Heart of a small linear guide's carriage: it passes the table's load to two rows of balls. Heights count from the machine bed, widths from the middle.

- Rail below: 12 mm wide, top at 8 mm. Stay above 2.5 mm.
- Table: seat at 13 mm, four M3 threads on 20 x 20 mm, usable for 3 mm. Width 27 mm.
- Balls: 2.381 mm, 33 a side. Loaded row at ±6.2 mm, return row at ±11.0 mm, both 5.8 mm high. Turns of 2.4 mm radius join them beyond each end. The gap left in a circuit must be less than one ball.
- An end piece on each end: two 1.55 mm plastic pins, 1.2 mm long, pressed in at ±11.2 mm; two M2 screws entering 2.6 mm at ±7.6 mm. All are 10.1 mm high.
- Load: 5.88 kN pressing, 5.88 kN lifting or 10 N m.
- At most 52 g.
- 100,000 a year.

Two turns take the room of 6.05 balls, so 33 balls need at least 32.1 mm of straight. I make the body 32.4 mm long, which leaves 0.64 mm free in each circuit. It weighs about 46 g.

The section is an inverted U, so it starts as drawn profile in 16MnCr5. It is parted, faced, drilled and tapped. The legs are then case hardened for the balls while the threads stay soft.

The channel is 12.5 mm wide with its roof at 8.3 mm, just clear of the rail. Gothic grooves let the balls bear at 45° both ways. They ease off by 0.02 mm over the last 3 mm, so that load comes on gradually.

The return bores are 2.6 mm, with 1.2 mm of steel outside them. All ball mouths are coned. A 0.2 mm relief on top leaves two lands to grind. Pin holes of 1.5 mm grip the pins by 0.05 mm.

The part in build123d (millimetres):

```python
"""Carriage body."""

from math import atan, degrees, radians, sqrt, tan
from build123d import *

MOUTH = 0.15
SLOT_W = 0.9
BALL_D = 2.381
RACE_X, RACE_Z = 6.2, 5.8  # centre of the loaded row
ARCH_R = 0.53 * BALL_D  # Gothic arch: four contacts at 45 degrees, play set by sorting the balls
ARCH_SHIFT = (ARCH_R - BALL_D / 2) / sqrt(2)
TURN_R, TURN_D, BORE_D = 2.4, 2.8, 2.6  # turns, a little wider than the return bores
TURN_X = RACE_X + TURN_R
BORE_X = TURN_X + TURN_R
LEAD_IN_R = TURN_D / 2 + MOUTH  # cones at the mouths of bores and raceways
CROWN, CROWN_L = 0.02, 3  # the body's raceways are eased at each end, so that balls take up load gradually
RUN_OUT = 1.3  # from the balls' centre to the bottom of the wheel's run-out in the body
BODY_W, BODY_L, BODY_TOP, BODY_BOTTOM, BODY_EDGE = 27, 32.4, 13, 3, 0.5
RELIEF_W, RELIEF_DEPTH = 12.4, 0.2
CHANNEL_W, CEILING, CHANNEL_R = 12.5, 8.3, 0.5  # room round the rail
MOUNT_PITCH, MOUNT_D, MOUNT_P, MOUNT_DEPTH = 20, 3, 0.5, 3.5
DRILL_POINT, TAP_LEAD = 140, 1.5  # the tap goes so many pitches past the full thread, the drill as many again
SCREW_X, SCREW_Z = 7.6, 10.1
SCREW_D = 2
SCREW_P = 0.4
SCREW_DEPTH = 2.8
PIN_X = 11.2
PIN_HOLE_D = 1.5
PIN_HOLE_DEPTH = 1.5
ON_BASE = (Align.CENTER, Align.MIN)


def pair(x, z):
    return [(-x, z), (x, z)]


def raceways(toward, stock=0):
    """Both Gothic grooves; their points face the rail's middle (-1) or away from it (1)."""
    with BuildSketch() as grooves:
        for way, mode in ((1, Mode.ADD), (-1, Mode.INTERSECT)):
            with Locations(pair(RACE_X - toward * ARCH_SHIFT, RACE_Z + way * ARCH_SHIFT)):
                Circle(ARCH_R - stock, mode=mode)
    return grooves.sketch


def body_section(stock=0):
    """An inverted U with a raceway in each leg and a relief between the lands; with stock, the drawn bar's."""
    with BuildSketch() as section:
        with Locations((0, BODY_BOTTOM)):
            Rectangle(BODY_W + 2 * stock, BODY_TOP + stock - BODY_BOTTOM, align=ON_BASE)
        chamfer(section.vertices().group_by(Axis.Y)[0], BODY_EDGE + stock)
        chamfer(section.vertices().group_by(Axis.Y)[-1], BODY_EDGE + 2 * stock)
        with Locations((0, BODY_TOP - RELIEF_DEPTH)):
            Rectangle(RELIEF_W, 1, align=ON_BASE, mode=Mode.SUBTRACT)
        RectangleRounded(CHANNEL_W, 2 * CEILING, CHANNEL_R, mode=Mode.SUBTRACT)
        add(raceways(1, stock), mode=Mode.SUBTRACT)
        with Locations(pair(RACE_X, RACE_Z)):
            SlotOverall(2 * RUN_OUT, SLOT_W, mode=Mode.SUBTRACT)
    return section.sketch


def blind_hole(d, depth, pitch=0):
    """A drilled hole below z = 0 with a chamfered mouth; with a pitch, its full thread has that depth."""
    r, core = d / 2, (d - pitch) / 2
    tapped, floor = depth + TAP_LEAD * pitch, depth + 2 * TAP_LEAD * pitch
    point = core / tan(radians(DRILL_POINT / 2))
    wall = [(r, -tapped), (core, -tapped)] if pitch else []
    with BuildPart() as hole:
        with BuildSketch(Plane.XZ):
            Polygon((0, 0), (r + MOUTH, 0), (r, -MOUTH), *wall, (core, -floor), (0, -floor - point), align=None)
        revolve()
    return hole.part


def body_ends():
    """The front and the rear face of the body: y is up, z points outward."""
    return [Rot(Z=turn) * Pos(Y=-BODY_L / 2) * Rot(X=90) for turn in (0, 180)]


with BuildPart() as crowns:
    extrude(raceways(1, -CROWN), amount=2 * CROWN_L, dir=(0, 0, -1), taper=degrees(atan(CROWN / CROWN_L)))
with BuildPart() as body:
    with BuildSketch(Plane.XZ):
        add(body_section())
    extrude(amount=BODY_L / 2, both=True)
    with Locations((0, 0, BODY_TOP)), GridLocations(MOUNT_PITCH, MOUNT_PITCH, 2, 2):
        add(blind_hole(MOUNT_D, MOUNT_DEPTH, MOUNT_P), mode=Mode.SUBTRACT)
    with Locations(body_ends()):
        add(crowns.part, mode=Mode.SUBTRACT)
        with Locations(pair(BORE_X, RACE_Z)):
            Hole(BORE_D / 2)
        with Locations(pair(BORE_X, RACE_Z) + pair(RACE_X, RACE_Z)):  # lead-ins for the balls
            Cone(0, LEAD_IN_R, LEAD_IN_R, align=(Align.CENTER, Align.CENTER, Align.MAX), mode=Mode.SUBTRACT)
        with Locations(pair(SCREW_X, SCREW_Z)):
            add(blind_hole(SCREW_D, SCREW_DEPTH, SCREW_P), mode=Mode.SUBTRACT)
        with Locations(pair(PIN_X, SCREW_Z)):
            add(blind_hole(PIN_HOLE_D, PIN_HOLE_DEPTH), mode=Mode.SUBTRACT)

result = body.part
```
